- Closes the open end of a robot arm's tube and keeps dust and fingers out.
- Tube, measured from the middle of its underside: 140 mm wide at top and bottom, crowned to 150 mm at half height, 95 mm high, edges rounded 2 mm.
- Its opening is 116 × 67 mm with 6 mm corners, 14 mm above the underside.
- Four M4 threads, 11 mm deep, in the tube's end: 62 mm to either side, at heights 8 and 87 mm.
- The arm swings near people, so nothing sharp and no screw head may stand out. It may project 20 mm beyond the tube.
- No load but its own weight and a knock.
- Two per robot, 300 a year.

The cap continues the tube's own outline, so no step is drawn at the joint. The screws' holes still let it sit 0.25 mm off, and the extrusion's outline varies too, so either part's edge can stand proud at the joint, and both the cap's and the tube's are broken there in deburring. It is milled from 6061 plate in two set-ups; at 300 a year a casting pattern or mould isn't worth its cost for so plain a shape.

The outer face is bowed, 15 mm thick in the middle and 6 mm at the sides, with its edge rounded 1.5 mm. At the screws about 9 mm remains, enough to sink the M4 heads: they sit 3.5 mm above the joint, and an M4 x 12 screw then has 8.5 mm of thread in the tube.

A spigot 4 mm long enters the opening with 0.4 mm of room all round, because an extruded opening varies. It places the cap while the screws go in. A pocket behind, 7 mm deep, leaves a 4.6 mm rim and takes out weight that would swing with the arm.

CAD program (FreeCAD, mm):

```python
"""Link cap."""

import FreeCAD as App
import Part
from FreeCAD import Vector

CLEAR = {3: 3.4, 4: 4.5, 5: 5.5, 6: 6.6, 8: 9.0}
COUNTERBORE = {4: (7.5, 4.5), 5: (9.5, 5.5), 6: (11, 7), 8: (14, 9)}
LEAD_IN = 0.5  # chamfer round the spigot's end
LINK = dict(w=140, h=95, floor=14, roof=14, room=116, room_r=6, screw_y=62)
CROWN, EDGE_R = 5, 2
CAP_RIM, CAP_MIDDLE, CAP_EDGE_R, CAP_SCREW_IN = 6, 15, 1.5, 8
CAP_SPIGOT = 4
CAP_PLAY = 0.4
CAP_SEAT = 3.5
CAP_POCKET_RIM, CAP_POCKET_FLOOR, CAP_POCKET_R = 5, 3, 9


def holes(d, z0, z1, at):
    return [Part.makeCylinder(d / 2, z1 - z0, Vector(x, y, z0)) for x, y in at]


def round_uprights(prism, r):
    uprights = [e for e in prism.Edges if abs(e.Vertexes[0].Z - e.Vertexes[-1].Z) > 1e-6]
    return prism.makeFillet(r, uprights)


def bow_radius(half, rise):
    return (half**2 + rise**2) / (2 * rise)


def tube_outline(tube):
    """Flat above and below, crowned at the sides; x across, y up from the underside."""
    half, h = tube["w"] / 2, tube["h"]
    a, b = Vector(-half, 0, 0), Vector(half, 0, 0)
    c, d = Vector(half, h, 0), Vector(-half, h, 0)
    return Part.Face(Part.Wire([
        Part.LineSegment(a, b).toShape(),
        Part.Arc(b, Vector(half + CROWN, h / 2, 0), c).toShape(),
        Part.LineSegment(c, d).toShape(),
        Part.Arc(d, Vector(-half - CROWN, h / 2, 0), a).toShape(),
    ]))


def tube_room(tube, z0, z1, inset=0.0, r=None):
    w = tube["room"] - 2 * inset
    h = tube["h"] - tube["floor"] - tube["roof"] - 2 * inset
    box = Part.makeBox(w, h, z1 - z0, Vector(-w / 2, tube["floor"] + inset, z0))
    return round_uprights(box, r or tube["room_r"])


def cap_screws(tube):
    return [(side * tube["screw_y"], z) for z in (CAP_SCREW_IN, tube["h"] - CAP_SCREW_IN) for side in (-1, 1)]


def cap_radius(tube):
    return bow_radius(tube["w"] / 2 + CROWN, CAP_MIDDLE - CAP_RIM)


tube = LINK

cap = round_uprights(tube_outline(tube).extrude(Vector(0, 0, CAP_MIDDLE + 1)), EDGE_R)
bow = Part.makeCylinder(
    cap_radius(tube), tube["h"] + 2, Vector(0, -1, CAP_MIDDLE - cap_radius(tube)), Vector(0, 1, 0)
)
cap = cap.common(bow)
top = max(cap.Faces, key=lambda f: f.CenterOfMass.z)
cap = cap.makeFillet(CAP_EDGE_R, top.Edges)

spigot = tube_room(tube, -CAP_SPIGOT, 0, CAP_PLAY)
end_edges = [e for e in spigot.Edges if abs(e.CenterOfMass.z + CAP_SPIGOT) < 1e-6]
spigot = spigot.makeChamfer(LEAD_IN, end_edges)
cap = cap.fuse(spigot).removeSplitter()

cap = cap.cut(tube_room(tube, -CAP_SPIGOT, CAP_POCKET_FLOOR, CAP_POCKET_RIM, CAP_POCKET_R))
for hole in holes(CLEAR[4], 0, CAP_MIDDLE, cap_screws(tube)):
    cap = cap.cut(hole)
for hole in holes(COUNTERBORE[4][0], CAP_SEAT, CAP_MIDDLE, cap_screws(tube)):
    cap = cap.cut(hole)

result = cap
Part.show(result)
```
